A flat toy robot needs a left arm (the viewer's left) that ends in a closed hand with a thumb, with artwork on the front only. It turns about a fixed pin with an 8.2 mm journal, on which two sprung pads, 9.1 mm across when free, must be squeezed to 8.5 mm to brake it. The brake may be as weak as 1 mN·m, and must hold the arm level.

From that pivot, the body's edge is 17.5 mm outboard in front of the arm, and the whole hand must show past it when the arm is 40° from hanging. A leg with a root of 10 mm radius turns 40 mm below. The slot for the arm is 1.2 mm deep, and there is room for 90 mm outboard. A finger loads it with 5 N in its plane; 20,000 a year, used indoors.

Printed card, 1 mm thick, leaves 0.2 mm of play in the slot. A steel-rule die cuts the outline and the 8.5 mm eye in one stroke, which keeps the eye true to the outline.

The arm is 20 mm wide, so 5.75 mm of card remains on each side of the eye. Its root is half round about the pivot and keeps the same clearance at every angle. At 40° from hanging, the arm's axis passes 40 × sin 40° = 25.7 mm from the leg's pivot, where the two half-widths need 20.

The wrist starts 44.5 mm out. With the arm at 40° its inner edge is then 21 mm outboard, past the body's edge. The thumb is on the outer side, so it points up when the arm is raised level.

The fingertips are 69 mm from the pivot. At about 1.1 g, centred 33 mm out, the arm asks 0.4 mN·m of its brake.

The part in CadQuery (millimetres):

```python
"""Mitten arm, which hangs along -y from its pivot at the origin; the printed side is +z."""

import math

import cadquery as cq

CARD = 1
EYE_D = 8.5  # the punched hole for the pin
LIMB_HALF = 10
ROOT = [(LIMB_HALF, LIMB_HALF, LIMB_HALF), (-LIMB_HALF, LIMB_HALF, LIMB_HALF)]  # half round about the pivot
MITTEN_OUTLINE = [
    *ROOT,
    (-LIMB_HALF, -44.5, 2),  # wrist
    (-17, -49.5, 1),  # thumb
    (-17.5, -58, 2),
    (-7, -55, 1.7),  # crook of the thumb
    (-13, -63.5, 4),  # fingers
    (-13, -69.5, 4),
    (10.5, -68, 5.5),
    (11.5, -58, 20),  # heel of the hand
    (LIMB_HALF, -52, 20),
]


def rounded_outline(corners):
    """A polygon with a radius of its own at each corner."""
    points = [cq.Vector(x, y, 0) for x, y, _ in corners]
    outline = cq.Workplane("XY")
    end = None
    for i, (_, _, radius) in enumerate(corners):
        corner = points[i]
        back = (points[i - 1] - corner).normalized()
        ahead = (points[(i + 1) % len(points)] - corner).normalized()
        half_angle = back.getAngle(ahead) / 2
        setback = radius / math.tan(half_angle)
        start = corner + back * setback
        middle = corner + (back + ahead).normalized() * (radius / math.sin(half_angle) - radius)

        if end is None:
            outline = outline.moveTo(start.x, start.y)
        elif (start - end).Length > 1e-6:  # the root's two arcs meet with no straight between
            outline = outline.lineTo(start.x, start.y)
        end = corner + ahead * setback
        outline = outline.threePointArc((middle.x, middle.y), (end.x, end.y))
    return outline.close()


card = (
    rounded_outline(MITTEN_OUTLINE)
    .extrude(CARD)
    .faces(">Z")
    .workplane(origin=(0, 0, 0))
    .hole(EYE_D)
)

result = card
```
